Please design the lug that carries one end of a hand lever's cross shaft. Take the shaft's axis as datum. A frame tube of 20.64 mm diameter crosses it at a right angle, with its own axis 24 mm below. The lug stands against the side of that tube, square to the shaft.

The shaft turns on a shoulder screw: shoulder 10 mm in diameter and 6 mm long, head 16 mm. The shoulder must stay longer than the lug is thick, so that the shaft turns freely. With 150 N on the lever, the worst load at the shaft's axis is 550 N, mostly sideways along the frame tube. The shaft turns by some 60 degrees, a few times a day, outdoors. The frame is welded and powder coated. Two per product, 200 a year.

A flat plate does this job, since the load lies in its own plane. It is laser cut from 4.76 mm mild steel S235 and welded to the frame tube. The 6 mm shoulder then leaves 1.24 mm of end play, enough for the coating and for some error in welding.

The plate is 26 mm wide. It runs from 13 mm above the shaft's axis to 30 mm below, so it passes the tube's line of contact by 6 mm and can be welded along it. The load bends it there by 550 N × 24 mm = 13.2 N m. Over a section of 4.76 × 26 mm that is 25 MPa, far below yield.

The hole is 10.3 mm, which leaves room for powder around the 10 mm shoulder. The top corners have 12 mm radii, so nothing catches a sleeve or a cable.

The part in build123d (millimetres):

```python
"""Shaft lug."""

import math
from build123d import *

THICK = 4.76
FRAME_Z = 178
SHAFT_Z = 202


def tan(angle):
    return math.tan(math.radians(angle))


def rounded(points, radii, close=False):
    """A run of straights through the points, with each corner rounded."""
    points, edges = [Vector(p) for p in points], []
    turns = range(len(points)) if close else range(1, len(points) - 1)
    arcs = []
    for k in turns:
        a, b = (points[k] - points[k - 1]).normalized(), (points[(k + 1) % len(points)] - points[k]).normalized()
        lead = radii[k] * tan(a.get_angle(b) / 2)
        arcs.append((points[k] - a * lead, a, points[k] + b * lead))
    last = arcs[-1][2] if close else points[0]
    for start, way, end in arcs:
        edges += [Edge.make_line(last, start)] if (start - last).length > 1e-4 else []
        edges += [Edge.make_tangent_arc(start, way, end)] if (end - start).length > 1e-4 else []
        last = end
    return Wire(edges if close else [*edges, Edge.make_line(last, points[-1])])


def outline(points):
    """The face inside corners (x, y, radius), anticlockwise."""
    return Face(rounded([p[:2] for p in points], [p[2] for p in points], close=True))


face = outline([(-13, FRAME_Z - 6 - SHAFT_Z, 2), (13, FRAME_Z - 6 - SHAFT_Z, 2), (13, 13, 12), (-13, 13, 12)])
thickness = THICK
holes = [(0, 0, 10.3)]
windows = ()

with BuildPart() as part:
    with BuildSketch():
        add(face)
        for x, y, d in holes:
            with Locations((x, y)):
                Circle(d / 2, mode=Mode.SUBTRACT)
        for window in windows:
            add(window, mode=Mode.SUBTRACT)
    extrude(amount=thickness / 2, both=True)

result = part.part
```
